It hangs the tip of an automatic screwdriver below the driver, exactly on the bit's axis. Depths are measured back from that axis, heights from the upper screw row.
- Above: a plate 52 wide, front face 32 behind the axis, ending 19 below the row. M4 threads at ±13 and 3 mm pins at ±21, standing 4 proud.
- Below: a foot 26 wide butts against the arm from underneath, 57 below the row. Its M4 screw lies 28 behind the axis and reaches 8 mm in; two 3 mm pins at ±8.5 on the same line stand 4 proud.
- If the tip crashes, 90 N act upward on the bit's axis.
- Keep 14 mm clear of the axis for the chuck, and stay less than 30 above the row.
- The tip must return to its place after removal.
- 300 a year.

Place matters more than strength here, so both joints use pins, and the arm is milled from 6061, which holds reamed holes well, then anodised with the pin holes plugged: a coat of 15 µm would narrow them by as much, and the pins have only 12 to 18 µm of play.

It is a T-shaped plate, 8 mm thick. The head is 52 wide, like the plate it sits on; the stem is 26, like the foot. A radius of 7 mm joins them. The front stays 24 mm from the axis.

In a crash the stem bends with 90 × 28 = 2.5 N m. On 26 × 8 mm that is 9 MPa. The same push levers the head about its upper edge, 12 mm above the screws: 90 × 32 / 12 = 240 N over two M4. The foot's single M4 gets more, as it lies only 4 mm behind the arm's front edge: 90 × 24 / 4 = 540 N, still far below the 3 kN or so with which a tightened M4 clamps.

Pin holes are reamed to 3.02 for a sliding fit, blind, 4.5 deep in the back and 5 in the end. The end face with its M4 thread needs a third set-up. There the arm is located by its back and the pin holes in it, and the face is milled square to the back and parallel to the pin row: this keeps the foot square to the bit. Its holes are made in the same clamping, so they stand square to the face.

CAD program (CadQuery, mm):

```python
"""Nozzle arm. x = 0 is the middle; y points up, with the upper screw row at -43; z points forward, with the bit's axis at 129."""

import cadquery as cq


def pair(half, middle=0):
    return middle - half, middle + half


PITCH = {3: 0.5, 4: 0.7, 5: 0.8, 6: 1, 8: 1.25}
TAP_DRILL = {3: 2.5, 4: 3.3, 5: 4.2, 6: 5, 8: 6.8}
CLEAR = {3: 3.4, 4: 4.5, 5: 5.5, 6: 6.6, 8: 9}
COUNTERBORE = {3: 6.5, 4: 7.5, 5: 9.5, 8: 14}
PIN_SLIP = 3.02
PIN = (3, 12)
MGN12 = dict(w=12, h=8, pitch=25, block=(27, 34.7, 13), holes=(20, 15), thread=3.5, counterbore=4.5, screw=8, shoulder=1.7)
SLIDE_Z, SLIDE_T = 68, 8
SEAT_Z = SLIDE_Z + SLIDE_T + MGN12["block"][2]
SEAT_W = 52
SEAT_T = 8
NOZZLE_ARM_Y, NOZZLE_ARM_W, NOZZLE_ARM_T, NOZZLE_ARM_AT = (-100, -72, -31), 26, 8, -43
NOZZLE_ARM_SCREWS, NOZZLE_ARM_PINS = pair(13), pair(21)
NOSE_FOOT_T, NOSE_FOOT_PINS = 8, pair(8.5)


def drilled(body, plane, xs, d, depth):
    """Holes at xs along the plane's x axis, on a face whose normal is the plane's."""
    return body.copyWorkplane(cq.Workplane(plane)).pushPoints([(x, 0) for x in xs]).hole(d, depth)


def tapped(body, plane, xs, m, depth):
    """Blind threads: the tap drill goes three pitches further."""
    body = drilled(body, plane, xs, m, depth)
    return drilled(body, plane, xs, TAP_DRILL[m], depth + 3 * PITCH[m])


def reamed(body, plane, xs, d, depth):
    """Blind holes for pins: the drill goes further than the reamer."""
    body = drilled(body, plane, xs, d, depth)
    return drilled(body, plane, xs, round(d - 0.2, 1), depth + 1.5)


def counterbored(body, plane, xs, m, depth, head):
    body = drilled(body, plane, xs, CLEAR[m], depth)
    return drilled(body, plane, xs, COUNTERBORE[m], head)


NOSE_FOOT_Z = SEAT_Z + SEAT_T + NOZZLE_ARM_T / 2


def make_nozzle_arm():
    (low, waist, high), back = NOZZLE_ARM_Y, SEAT_Z + SEAT_T
    front = back + NOZZLE_ARM_T

    seat = (
        cq.Workplane("XY", origin=(0, waist, back))
        .box(SEAT_W, high - waist, NOZZLE_ARM_T, centered=(True, False, False))
        .edges("|Z and <Y").fillet(3)
        .edges("|Z and >Y").fillet(1)
    )
    stem = cq.Workplane("XY", origin=(0, low, back)).box(
        NOZZLE_ARM_W, waist - low, NOZZLE_ARM_T, centered=(True, False, False)
    )
    half = NOZZLE_ARM_W / 2 + 1
    arm = (
        seat.union(stem)
        .edges("|Z")
        .edges(cq.selectors.BoxSelector((-half, waist - 1, back), (half, waist + 1, front)))
        .fillet(7)
    )

    face = cq.Plane(origin=(0, NOZZLE_ARM_AT, front), xDir=(1, 0, 0), normal=(0, 0, 1))
    rear = cq.Plane(origin=(0, NOZZLE_ARM_AT, back), xDir=(1, 0, 0), normal=(0, 0, -1))
    end = cq.Plane(origin=(0, low, NOSE_FOOT_Z), xDir=(1, 0, 0), normal=(0, -1, 0))
    arm = counterbored(arm, face, NOZZLE_ARM_SCREWS, 4, NOZZLE_ARM_T, 3)
    arm = reamed(arm, rear, NOZZLE_ARM_PINS, PIN_SLIP, PIN[1] - SEAT_T + 0.5)
    arm = tapped(arm, end, [0], 4, 10)
    arm = reamed(arm, end, NOSE_FOOT_PINS, PIN_SLIP, PIN[1] - NOSE_FOOT_T + 1)
    return arm


result = make_nozzle_arm()
```
